Job: a cantilever that carries one side of an axle, outside the end wall of a standing carrier. There are four in a cart, so 48 a year.

Datum: x from the face of the wall post it grows from, z from the ground. The post is 60 wide. Two 6 mm plates flank it, 60 apart, and run on along the cantilever's sides to x 113.

- Underneath, at z 320, two 40 × 40 pads at x 128 and 293 take the axle's M12 bolts. The bolts' tips rise 1.5 above the pads.
- On top, at z 380, a floor is held by M4 screws at x 29 and 323. At the battery's end of the cart, two more at x 130 and 156 hold the battery.
- Two 25 square floor arms butt on its outer side at x 168 and 328.
- A plate closes the end at x 349.

The wheel pushes up with 1,710 N at x 244; allow double for shocks. Spray reaches it from below.

The pads and the floor fix a height of 60, and the post a width of 60, so this is a square tube, 349 long. What remains to choose is the wall and the steel.

At the root, 1,710 N × 244 mm = 417 N m. A 3 mm wall has a section modulus of about 11,900 mm³, so the stress is 35 MPa, or 70 with shocks. S235 is enough.

It is sawn square at both ends and drilled. Two 14 mm holes in the lower wall let the M12 tips through. Four 6 mm holes in the upper wall take M4 rivet nuts. All bearers get the same four, although two stay empty away from the battery: one part is simpler to keep in order than two that look alike. Powder coating with the welded frame protects it from spray.

CAD program (FreeCAD, mm):

```python
"""Pod bearer. x runs from the post's face, z from the tube's axis, which lies 350 above the ground."""

import FreeCAD as App
import Part
from FreeCAD import Vector

SKIN = 2
REVEAL = 1                     # the post's face lies SKIN + REVEAL = 3 behind the zero of the x values below
POD_TUBE = (60, 60, 3)
POST_BACK = -REVEAL - SKIN
FRAME_END = 346
BEARER_L = FRAME_END - POST_BACK
FLOOR_SCREW_X = (26, 320)
PAD_X = (125, 290)
CRADLE_HOLE = 14
BATTERY_X = 140
STRAP_SCREW_X = (-13, 13)
RIVET_NUT = (6, 10)            # M4: hole, length


def drill(part, points, way, d, depth):
    """Holes into the part, from points on its skin."""
    return part.cut([Part.makeCylinder(d / 2, depth, p, way) for p in points])


def tube_radius(size):
    return 1.5 * size[2]


def rounded_bar(w, h, radius, length):
    """Bar along x, centred on the axis, with its long edges rounded."""
    bar = Part.makeBox(length, w, h, Vector(0, -w / 2, -h / 2))
    long_edges = [e for e in bar.Edges if abs(e.CenterOfMass.x - length / 2) < 1e-6]
    return bar.makeFillet(radius, long_edges)


def tube(size, length):
    w, h, wall = size
    outer = rounded_bar(w, h, tube_radius(size), length)
    inner = rounded_bar(w - 2 * wall, h - 2 * wall, tube_radius(size) - wall, length)
    return outer.cut(inner)


screws = [*FLOOR_SCREW_X, *(BATTERY_X + x for x in STRAP_SCREW_X)]
bearer = tube(POD_TUBE, BEARER_L)
bearer = drill(bearer, [Vector(x - POST_BACK, 0, POD_TUBE[1] / 2) for x in screws],
               Vector(0, 0, -1), RIVET_NUT[0], POD_TUBE[2])
bearer = drill(bearer, [Vector(x - POST_BACK, 0, -POD_TUBE[1] / 2) for x in PAD_X],
               Vector(0, 0, 1), CRADLE_HOLE, POD_TUBE[2])

result = bearer
Part.show(result)
```
